Two identical sides of a robot's forearm need closing over small belt drives and motors. Take the wrist axis as datum. The rim is 92 mm high from 187 mm behind the axis to about 80 behind, then narrows to a 31 mm radius round it. M3 tapped holes lie 180.5 behind and 27 ahead on the centreline, 76 behind at ±41, and 11.5 behind at ±26.5. The wrist pulley stands 1.3 mm proud of the rim. A motor's round end, 114 behind and 20 off the centreline, stands 3 mm proud and needs space for its plugs and wires. The casting's two long edges are bevelled at 28° as far as 155 behind, running out by 110 behind. The rim lies 43 mm from the forearm's long axis, about which everything must turn within a 68 mm radius. 3,000 a year are needed, for indoor use.

The two ends of this cover want different depths. At the wrist only a pulley stands proud, by 1.3 mm, so a shallow pan 4.5 mm high with 2 mm walls clears it by 1.2 mm. Over the motors I raise a panel to 12.5 mm. That leaves 7.5 mm above the motor's end for plugs and wires.

The panel's sides slope in from almost the full height of the forearm to 64 mm at its top. With that slope the cover stays within about 65 mm of the long axis, inside the 68 mm allowed. The two long edges carry on the casting's 28° bevel, so no lip stands up at the seam.

ABS, injection moulded, suits a thin stepped shell at 3,000 a year. The outline is symmetric about its centreline, so one moulding serves both sides. Six screws hold the long thin rim down, each in a pocket with a 2 mm floor.

The part in build123d (millimetres):

```python
"""Forearm cover. z = 0 is the rim's face on the casting, and z points outward; x runs forward along the centreline, with the wrist axis at x = 250."""

import math
from collections import defaultdict
from build123d import *

FOREARM = 250
BLEND_R = 3
CLEAR = {2.5: 2.9, 3: 3.4, 4: 4.5, 5: 5.5, 6: 6.6, 8: 9}


def polar(r, angle, at=(0, 0)):
    return at[0] + r * math.cos(math.radians(angle)), at[1] + r * math.sin(math.radians(angle))


def swung(points, angle=0, at=(0, 0)):
    c, s = polar(1, angle)
    return [(at[0] + u * c - v * s, at[1] + u * s + v * c, *more) for u, v, *more in points]


FORE_REAR = 63
FORE_H = 46
FORE_Y = 43
FORE_NECK = 174
FORE_COVER = 4.5
FORE_BULGE = 12.5
FORE_COVER_SCREWS = [(FORE_NECK, 41, 90), (FORE_NECK, -41, -90), (238.5, 26.5, 90), (238.5, -26.5, -90), (277, 0, 0), (69.5, 0, 180)]
FACET_X, FACET_SLOPE, FACET_RUN_OUT = (95, 140), 28, 3  # the long edges' bevel: where it starts and ends running out, its degrees, and how far it has lifted by the end
HOOD_Y = 40


def wrap(circles, inset=0):
    """The face inside circles (x, y, r), taken anticlockwise, and the tangents between them; r < 0 is a hollow, r = 0 a corner."""
    rings = [(x, y, r - inset) for x, y, r in circles]
    ways = [math.degrees(math.atan2(b[1] - a[1], b[0] - a[0]) - math.acos((a[2] - b[2]) / math.dist(a[:2], b[:2])))
            for a, b in zip(rings, rings[1:] + rings[:1])]
    edges = []
    for k, (a, b) in enumerate(zip(rings, rings[1:] + rings[:1])):
        if a[2]:
            sweep = (ways[k] - ways[k - 1]) % math.copysign(360, a[2])
            edges.append(Edge.make_three_point_arc(*(polar(a[2], ways[k - 1] + sweep * t, a) for t in (0, 0.5, 1))))
        edges.append(Edge.make_line(polar(a[2], ways[k], a), polar(b[2], ways[k], b)))
    return Face(Wire(edges))


def outline(corners, inset=0, radius=0):
    """A polygon through corners (x, y) or (x, y, radius), drawn in by inset."""
    if sum(a[0] * b[1] - a[1] * b[0] for a, b in zip(corners, corners[1:] + corners[:1])) < 0:
        corners = corners[::-1]
    normals = [Vector(b[1] - a[1], a[0] - b[0]).normalized() for a, b in zip(corners, corners[1:] + corners[:1])]
    circles = []
    for k, (x, y, *given) in enumerate(corners):
        m, n, r = normals[k - 1], normals[k], given[0] if given else radius
        sign = math.copysign(1, m.cross(n).Z)
        r = sign * max(r - sign * inset, 1) if r else 0
        at = Vector(x, y) - (m + n) * ((inset + r) / (1 + m.dot(n)))
        circles.append((at.X, at.Y, r))
    return wrap(circles)


def disc(r, at=(0, 0)):
    return Pos(*at[:2]) * Face(Wire.make_circle(r))


def ear(x, y, way, r, reach=20):
    """A round-ended tongue from (x, y) outward: a screw's boss in a rim, or its pocket in a cover."""
    return wrap([(x, y, r), *swung([(reach, -r, 0), (reach, r, 0)], way, (x, y))])


def plane(axis, at):
    """Sketch planes whose coordinates are (y, z), (x, z) and (x, y)."""
    return {"X": Plane.YZ.offset(at), "Y": Plane.XZ.offset(-at), "Z": Plane.XY.offset(at)}[axis]


WAY = {sign + name: Vector(*v) * (1 if sign == "+" else -1) for name, v in dict(X=(1, 0, 0), Y=(0, 1, 0), Z=(0, 0, 1)).items() for sign in "+-"}


def slab(axis, a, b, *sketches, mode=Mode.ADD):
    """Extrudes sketches from a to b along an axis."""
    return extrude([plane(axis, a) * f for s in sketches for f in s.faces()], amount=abs(b - a), dir=WAY["+-"[b < a] + axis], mode=mode)


def taper(axis, *levels, mode=Mode.ADD):
    """Lofts straight from each (place, sketch) to the next."""
    return add(Solid.make_loft([(plane(axis, at) * f).outer_wire() for at, f in levels], ruled=True), mode=mode)


COVER_WALL = 2.5
FORE_COVER_WALL = 2
COVER_R = COVER_WALL / 2
FORE_COVER_R = FORE_COVER_WALL / 2


def blunted(hollow, radius):
    """A cover's room with its ridges rounded, but for those of its open side: they are the moulding's inside corners."""
    body, faces = hollow.solid(), defaultdict(list)
    for face in body.faces().sort_by(Axis.Z)[1:]:
        for edge in face.edges():
            faces[edge].append(face)
    normals = {edge: [face.normal_at(edge @ 0.5) for face in pair] for edge, pair in faces.items() if len(pair) == 2}
    return body.fillet(radius, [edge for edge, (a, b) in normals.items() if a.get_angle(b) > 20 and not body.is_inside(edge @ 0.5 + (a - b).normalized() * 0.05)])


def screw_pockets(screws, d, r, seat, top, radius=COVER_R):
    for x, y, way in screws:
        with BuildPart(mode=Mode.PRIVATE) as recess:
            taper("Z", (seat, ear(x, y, way, r)), (top, ear(x, y, way, r + 0.12 * (top - seat))))
            fillet(recess.edges().group_by(Axis.Z)[0], radius)
        add(recess.part, mode=Mode.SUBTRACT)
    slab("Z", -1, seat + 1, *[disc(CLEAR[d] / 2, s) for s in screws], mode=Mode.SUBTRACT)


def pocket_walls(screws, r, top):
    for x, y, way in screws:
        taper("Z", (-1, ear(x, y, way, r)), (top, ear(x, y, way, r + 0.12 * (top + 1))), mode=Mode.SUBTRACT)


def shell(outside, room):
    with BuildPart() as cover:
        add(outside)
        add(room, mode=Mode.SUBTRACT)
    return cover.part


def forearm_side(inset=0):
    half = [(FORE_REAR + 8, 8 - FORE_H, 8), (FORE_NECK - 3.5, 14 - FORE_H, 14), (240, -180.9, -150)]
    return wrap([*half, (FOREARM, 0, 31), *[(x, -z, r) for x, z, r in reversed(half)]], inset)


def forearm_facets(wall=0):
    """What the facets take off the two long edges of the forearm's right side."""
    def corner(lift):
        return outline(swung([(-8, lift - wall), (20, lift - wall), (20, 10), (-8, 10)], -FACET_SLOPE, (HOOD_Y, FORE_H)))

    with BuildPart() as wedge:
        taper("X", (FORE_REAR - 5, corner(0)), (FACET_X[0], corner(0)), (FACET_X[1], corner(FACET_RUN_OUT)))
    return [wedge.part.mirror(Plane.XZ), wedge.part.rotate(Axis.X, 180)]


def forearm_cover():
    def pan(wall):
        levels = [(0, 1.8), (FORE_COVER - wall, 2.6)] if wall else [(0, 0), (3, 0.3), (FORE_COVER, 1.8)]
        taper("Z", *[(z, forearm_side(inset)) for z, inset in levels])

    def panel(wall):
        low, high = FORE_COVER - wall, FORE_BULGE - wall
        taper("Z", (low - 1, outline([(FORE_REAR + 1, -FORE_H + 1), (181, -FORE_H + 1), (181, FORE_H - 1), (FORE_REAR + 1, FORE_H - 1)], 0.8 * wall, 7)),
              (high, outline([(70, -32), (166, -32), (166, 32), (70, 32)], 0.4 * wall, 3)))

    outer_facets, inner_facets = ([plane("Y", -FORE_Y).to_local_coords(wedge) for wedge in forearm_facets(wall)] for wall in (0, 1.8))
    with BuildPart() as outside:
        pan(0)
        panel(0)
        fillet(outside.edges().group_by(Axis.Z)[-1], BLEND_R)
        add(outer_facets, mode=Mode.SUBTRACT)
        screw_pockets(FORE_COVER_SCREWS, 3, 4, 2, 14, FORE_COVER_R)
    with BuildPart() as room:
        for shape in (pan, panel):
            with BuildPart(mode=Mode.PRIVATE) as hollow:
                shape(FORE_COVER_WALL)
                pocket_walls(FORE_COVER_SCREWS, 5.4, 14)
            add(blunted(hollow.part, FORE_COVER_R))
        add(inner_facets, mode=Mode.SUBTRACT)
    return outside.part, room.part


result = shell(*forearm_cover())
```
